A child closes a toy's gearbox from two halves. This is the half away from the driven drum.

Datum (mm): the seam; x along the hand from its wrist edge, y up from the table.
- Motor on the seam: 20.1 round, 15.1 over flats that face the halves, axis x 19.5, y 22.5 to 47.5; end bosses 6.15 × 1.7 (top) and 10 × 2.3.
- Fixed 2 mm axles, ends 10 from the seam, at (10.95, 56) and (1.28, 61.34). Their gears end 5 and 4.2 from it.
- Turning 2 mm shaft at (-10.5, 57), end at 9.8, collar to 6.6; 21 mm wheel.
- Other half: 4.7 mm posts, 1.4 past the seam, for 2.3 × 8 screws at (27, 59.1), (-2, 44.3), (17.5, 15.5); a 5.2 mm notch in its foot, about the base's screw.
- Base: pocket floor y 8, reaching 10.5 from the seam, x 2.3 to 31.5, but only 8.5 from the seam up to x 5.8, sloping out to 10.5 at x 7.3, and rounded in front from x 27.5 at its sides; 2.3 × 8 screw from below at x 14.4 on the seam, its head at y 2.9, and above it a recess in the pocket floor down to y 4.4, 5.3 mm across narrowing to 5.2; 1.1 mm leads at x 7.2 and 21.6.
- Tooth force 5 N. 100,000 a year.

Every shaft but the motor's stands square to the seam, so its seat can be moulded straight into this half. ABS with 1.4 mm walls is ample for 5 N.

Tapered blind seats locate the two fixed axles at their bottoms. The turning shaft runs in a 2.1 mm bore. Each boss stops 0.2 mm short of its gear or collar, so it also limits end play. Ribs cut to the motor's outline with 0.1 mm of clearance trap it by its flats and ends.

At the three screws, wells take the other half's posts 1.4 mm deep, which lines up the halves before a screw turns. The heads bear 2.9 mm from the seam.

The base's screw lies on the seam. A hole shared by both halves would be wedged open by the thread, so this half carries the whole 5 mm boss. That costs one side pin in the mould. Louvres, a panel and a false screw head are decoration.

The model, in FreeCAD:

```python
"""Right shell."""

from math import acos, atan2, copysign, cos, degrees, dist, radians, sin, tan
import FreeCAD as App
import Part
from FreeCAD import Vector

DRAFT = 1
RIB_DRAFT = 0.6
PILOT = 1.85
SCREW_HOLE = 2.5
HEAD_ROOM = 4.9
BOSS_D = 4.8
SEAT_FLOOR = 8
MOUNT_Y = 14.4
MOUNT_BOSS_END = 4.4
WIRE_YS = (7.2, 21.6)
HEAD_HALF = 11.5
LEG_HALF = 10.3
SHELL = 1.4
GEARBOX_TOP, LEG_Y = 72, (2.5, 31.3)
HEAD = [(31.5, 48), (31.5, 64), (20, 64), (20, GEARBOX_TOP), (-19.6, GEARBOX_TOP), (-19.6, 43), (6.5, 37.5), (6.5, 48)]
SHELL_SCREWS, SHELL_SCREW_FACE, SPIGOT = [(27, 59.1), (-2, 44.3), (17.5, 15.5)], 2.9, 1.4
WIRE_NOTCH = 1.5
MOUNT_BOSS = SEAT_FLOOR + SHELL - MOUNT_BOSS_END
PAD_Y = -7
BULGE_D = 25.2
MOTOR_Y, MOTOR_FACE = 19.5, 47.5
MOTOR_D = 20.1
MOTOR_FLATS = 15.1
MOTOR_LENGTH = 25
MOTOR_NOSE = (6.15, 1.7)
MOTOR_TAIL = (10, 2.3)
SHAFT_D = 2
GEAR_BORE = 2.1
MODULE = 0.5
MESH_PLAY = 0.05
WORM_PITCH_D = 5
SMALL_TEETH, SMALL_PINION, LARGE_TEETH, LARGE_PINION, CLUTCH_TEETH = 24, 12, 32, 10, 40
SMALL_Z, LARGE_Z = (-5, -1.25, 1.25), (-4.2, -1.7, 3)
SPINDLE = (-10.5, 57)
SMALL_AT = (MOTOR_Y - (WORM_PITCH_D + MODULE * SMALL_TEETH) / 2 - MESH_PLAY, 56)
FIRST_SPAN = MODULE * (SMALL_PINION + LARGE_TEETH) / 2 + MESH_PLAY
SECOND_SPAN = MODULE * (LARGE_PINION + CLUTCH_TEETH) / 2 + MESH_PLAY


def bearing(a, b):
    return degrees(atan2(b[1] - a[1], b[0] - a[0]))


def polar(r, angle, about=(0, 0)):
    return about[0] + r * cos(radians(angle)), about[1] + r * sin(radians(angle))


TRAIN = dist(SPINDLE, SMALL_AT)
LARGE_AT = polar(SECOND_SPAN, bearing(SPINDLE, SMALL_AT) + degrees(acos((SECOND_SPAN**2 + TRAIN**2 - FIRST_SPAN**2) / (2 * SECOND_SPAN * TRAIN))), SPINDLE)
RETAINER_Z = (-6.6, -4.6)


def corners(points):
    """Each corner of a counterclockwise polygon, with the inward normals of its two sides."""
    points = [Vector(*p) for p in points]
    for a, p, b in zip(points[-1:] + points[:-1], points, points[1:] + points[:1]):
        u, v = (p - a).normalize(), (b - p).normalize()
        yield p, Vector(-u.y, u.x, 0), Vector(-v.y, v.x, 0)


def mitre(m, n):
    return (m + n) * (1 / (1 + m.dot(n)))


def inset(points, by):
    return [p + mitre(m, n) * by for p, m, n in corners(points)]


def drafted(points, height, radius=0):
    """A polygon with rounded corners, extruded up from z = 0 with draft.

    The draft rounds inside corners even if the polygon is sharp.
    """
    up, slope = Vector(0, 0, height), height * tan(radians(DRAFT))
    ring, faces, lower, upper = [], [], [], []
    for p, m, n in corners(points):
        turn = m.cross(n).z
        if turn > 0 and not radius:
            top = p + mitre(m, n) * slope + up
            ring.append((p, p, top, top, [], []))
            continue
        r = copysign(max(radius, 0.001), turn)
        centre = p + mitre(m, n) * r
        middle = (m + n).normalize()
        a, b = centre - m * r, centre - n * r
        a_top, b_top = centre + up - m * (r - slope), centre + up - n * (r - slope)
        arc = Part.Arc(a, centre - middle * r, b).toShape()
        arc_top = Part.Arc(a_top, centre + up - middle * (r - slope), b_top).toShape()
        ring.append((a, b, a_top, b_top, [arc], [arc_top]))
        faces.append(Part.makeLine(a, a_top).revolve(centre, Vector(0, 0, copysign(1, turn)), degrees(m.getAngle(n))))
    for corner, following in zip(ring, ring[1:] + ring[:1]):
        _, a, _, a_top, arc, arc_top = corner
        b, b_top = following[0], following[2]
        lower += arc + [Part.makeLine(a, b)]
        upper += arc_top + [Part.makeLine(a_top, b_top)]
        faces.append(Part.Face(Part.makePolygon([a, b, b_top, a_top, a])))
    faces += [Part.Face(Part.Wire(lower)), Part.Face(Part.Wire(upper))]
    return Part.makeSolid(Part.makeShell(faces))


def about(middle, size):
    return middle - size / 2, middle + size / 2


def prism(x, y, z0, z1, draft=0):
    """A block from z0, where it has its full size, to z1 with draft."""
    slope = abs(z1 - z0) * tan(radians(draft))
    low, high = (0, slope) if z1 > z0 else (slope, 0)
    # The wedge narrows along its y, which is then turned to z
    wedge = Part.makeWedge(
        y[0] + low, min(z0, z1), x[0] + low, x[0] + high, y[0] + high,
        y[1] - low, max(z0, z1), x[1] - low, x[1] - high, y[1] - high)
    return wedge.rotated(Vector(0, 0, 0), Vector(1, 1, 1), 120)


def boss(at, d, z0, z1, draft=0):
    """A round boss or hole of diameter d at z0, which narrows toward z1."""
    height = abs(z1 - z0)
    base, way = Vector(at[0], at[1], z0), Vector(0, 0, z1 - z0)
    if draft:
        return Part.makeCone(d / 2, d / 2 - height * tan(radians(draft)), height, base, way)
    return Part.makeCylinder(d / 2, height, base, way)


def lead_in(at, d, z, size=0.3):
    """The chamfer for the mouth at z of a hole that runs on upward."""
    return Part.makeCone(d / 2 + size, d / 2, size, Vector(at[0], at[1], z))


def crowned(points, radius, height, size):
    """A drafted block whose top edge is rounded."""
    part = drafted(points, height, radius)
    return part.makeFillet(size, [e for e in part.Edges if e.BoundBox.ZMin > height - 0.01])


def false_screw(at, z):
    """A moulded slotted screw head."""
    slot = Part.makeBox(6, 0.9, 0.7, Vector(-3, -0.45, z + 0.3))
    slot = slot.rotated(Vector(0, 0, 0), Vector(0, 0, 1), 50).translated(Vector(at[0], at[1], 0))
    return boss(at, 5, z - 0.2, z + 0.8, 20).cut(slot)


def leg_section(grow=0):
    """The gearbox leg from above, about its seam: a round front and a narrow back."""
    half, back, (y0, y1) = LEG_HALF + grow, LEG_HALF - 2 + grow, (LEG_Y[0] - grow, LEG_Y[1] + grow)
    points = [(-half, y1 - 4), (-half, y0 + 5), (-back, y0 + 3.5), (-back, y0), (back, y0), (back, y0 + 3.5), (half, y0 + 5), (half, y1 - 4)]
    points = [Vector(x, 0, z) for z, x in points]
    front = Part.Arc(points[-1], Vector(y1, 0, 0), points[0]).toShape()
    return Part.Face(Part.Wire(Part.makePolygon(points).Edges + [front]))


def leg(wall, top):
    """Half of the gearbox leg, or with a wall the room in it."""
    part = leg_section(-wall).extrude(Vector(0, top + 1, 0))
    return part.common(prism((LEG_Y[0] + wall + 0.01, LEG_Y[1] - wall - 0.01), (SEAT_FLOOR + wall, top), 0, HEAD_HALF, DRAFT))


def half_shell(small_boss, large_boss):
    """What the two shells share, seam on z = 0: walls, top pad, motor cradle and axle seats."""
    floor, leg_floor, motor_end = HEAD_HALF - SHELL, LEG_HALF - SHELL, MOTOR_FACE - MOTOR_LENGTH
    shell = crowned(HEAD, 1.6, HEAD_HALF, 1.2)
    shell = shell.fuse(leg(0, 50))
    shell = shell.fuse(boss(SPINDLE, BULGE_D, 0, 7.5, DRAFT))
    sections = []
    for z, h in [(0, 1.5), (5.2, 1.35), (6.8, -0.25)]:
        points = [
            Vector(PAD_Y - 5.3, GEARBOX_TOP - 0.5, z),
            Vector(PAD_Y + 5.3, GEARBOX_TOP - 0.5, z),
            Vector(PAD_Y + 4.8 - h - z / 50, GEARBOX_TOP + h, z),
            Vector(PAD_Y - 4.8 + h + z / 50, GEARBOX_TOP + h, z),
        ]
        sections.append(Part.makePolygon(points + points[:1]))
    shell = shell.fuse(Part.makeLoft(sections, True, True)).removeSplitter()
    shell = shell.cut(drafted(inset(HEAD, SHELL), floor))
    shell = shell.cut(leg(SHELL, 51))
    shell = shell.cut(boss(SPINDLE, BULGE_D - 2 * SHELL, 0, 7.5 - SHELL, DRAFT))

    # cradle of a 130-size motor
    cradle = prism((7.9, 9.2), (motor_end - 1.3, MOTOR_FACE + 1.3), leg_floor + 0.4, 0.2, RIB_DRAFT)
    for y in ((MOTOR_FACE + 0.1, MOTOR_FACE + 1.5), about(motor_end + 9, 1.2), about(MOTOR_FACE - 6, 1.2), (motor_end - 1.5, motor_end - 0.1)):
        cradle = cradle.fuse(prism((8, LEG_Y[1]), y, leg_floor + 0.4, 0.2, RIB_DRAFT))
    cradle = cradle.common(leg(SHELL - 0.4, 52))
    motor = motor_can(0.1).rotated(Vector(0, 0, 0), Vector(1, 1, 1), -120).translated(Vector(MOTOR_Y, MOTOR_FACE, 0))
    shell = shell.fuse(cradle.cut(motor))

    for at, end in ((SMALL_AT, small_boss), (LARGE_AT, large_boss)):
        seat = boss(at, BOSS_D, floor + 0.2, end, RIB_DRAFT)
        mouth = SHAFT_D + 0.04 + 2 * (floor - end) * tan(radians(RIB_DRAFT))  # the axle is located at the bottom of its seat
        seat = seat.cut(boss(at, mouth, end, floor + 0.15, RIB_DRAFT))
        seat = seat.cut(lead_in(at, mouth - 0.02, end))
        shell = shell.fuse(seat)
    return shell.removeSplitter()


def wire_notches(d, ys):
    return [Part.makeCylinder(d / 2, SHELL + 1.2, Vector(y, SEAT_FLOOR - 0.5, 0), Vector(0, 1, 0)) for y in ys]


def vents(x, y, z, pitch, count):
    """A row of false louvres: the first spans x and y, the others follow at a pitch along (x, y)."""
    first = prism(x, y, z - 0.1, z + 0.5, 15)
    return [first.translated(Vector(k * pitch[0], k * pitch[1], 0)) for k in range(count)]


def motor_can(play=0):
    """The outside of a 130-size motor, front face on z = 0, flats toward x."""
    width = MOTOR_FLATS + 2 * play
    can = Part.makeCylinder(MOTOR_D / 2 + play, MOTOR_LENGTH, Vector(0, 0, -MOTOR_LENGTH))
    can = can.common(Part.makeBox(width, 30, MOTOR_LENGTH + 2, Vector(-width / 2, -15, -MOTOR_LENGTH - 1)))
    can = can.fuse(boss((0, 0), MOTOR_NOSE[0] + 2 * play, 0, MOTOR_NOSE[1]))
    return can.fuse(boss((0, 0), MOTOR_TAIL[0] + 2 * play, -MOTOR_LENGTH, -MOTOR_LENGTH - MOTOR_TAIL[1]))


floor, face = HEAD_HALF - SHELL, HEAD_HALF
shell = half_shell(0.2 - SMALL_Z[0], 0.2 - LARGE_Z[0])
shell = shell.fuse(boss(SPINDLE, BOSS_D, floor + 0.2, 0.2 - RETAINER_Z[0], RIB_DRAFT))
shell = shell.cut(boss(SPINDLE, GEAR_BORE, 0.2 - RETAINER_Z[0], floor))
shell = shell.cut(lead_in(SPINDLE, GEAR_BORE, 0.2 - RETAINER_Z[0]))

# Vents, switch panel, conduits and a screw head, all for show
details = vents((-17, -9.8), (48.5, 49.5), face, (0, 1.7), 11)
details += vents((15.5, 22.3), (55.3, 56.3), face, (0, 1.7), 4)
details.append(false_screw((19, 51.8), face))
panel = prism((-1.5, 7.5), (50.5, 68), face - 0.1, face + 2.5, 12)
for y in ((52.5, 59), (60.2, 62.5), (63.7, 66)):
    panel = panel.cut(prism((0.5, 5.5), y, face + 2.5, face + 1, 10))
details.append(panel)
details.append(prism(about(PAD_Y, 1.3), (GEARBOX_TOP - 1.3, GEARBOX_TOP + 0.5), 5, face + 0.2, DRAFT))
details.append(prism(about(PAD_Y, 1.4), (48, GEARBOX_TOP - 0.4), face - 0.5, face + 0.6, 12))
details += vents((PAD_Y, -0.8), (54, 55.2), face, (0, 4.3), 3)
shell = shell.fuse(details).removeSplitter()

# Screw wells, which also take the other shell's posts
for at, outside in zip(SHELL_SCREWS, (face, face, LEG_HALF)):
    shell = shell.fuse(boss(at, 7.6, outside - SHELL + 0.2, 0, RIB_DRAFT))
for at in SHELL_SCREWS:
    shell = shell.cut(boss(at, HEAD_ROOM + 0.1, face + 1, SHELL_SCREW_FACE, RIB_DRAFT))
    shell = shell.cut(boss(at, BOSS_D + 0.1, 0, SPIGOT))
    shell = shell.cut(boss(at, SCREW_HOLE, 0, face))

# Boss for the screw from the base
for notch in wire_notches(WIRE_NOTCH, WIRE_YS):
    shell = shell.cut(notch)
mount = Vector(MOUNT_Y, MOUNT_BOSS_END, 0)
shell = shell.fuse(Part.makeCylinder(BOSS_D / 2 + 0.1, MOUNT_BOSS, mount, Vector(0, 1, 0)))
shell = shell.cut(Part.makeCylinder(PILOT / 2, MOUNT_BOSS + 1, mount, Vector(0, 1, 0)))

result = shell.removeSplitter().mirror(Vector(0, 0, 0), Vector(0, 0, 1))
Part.show(result)
```
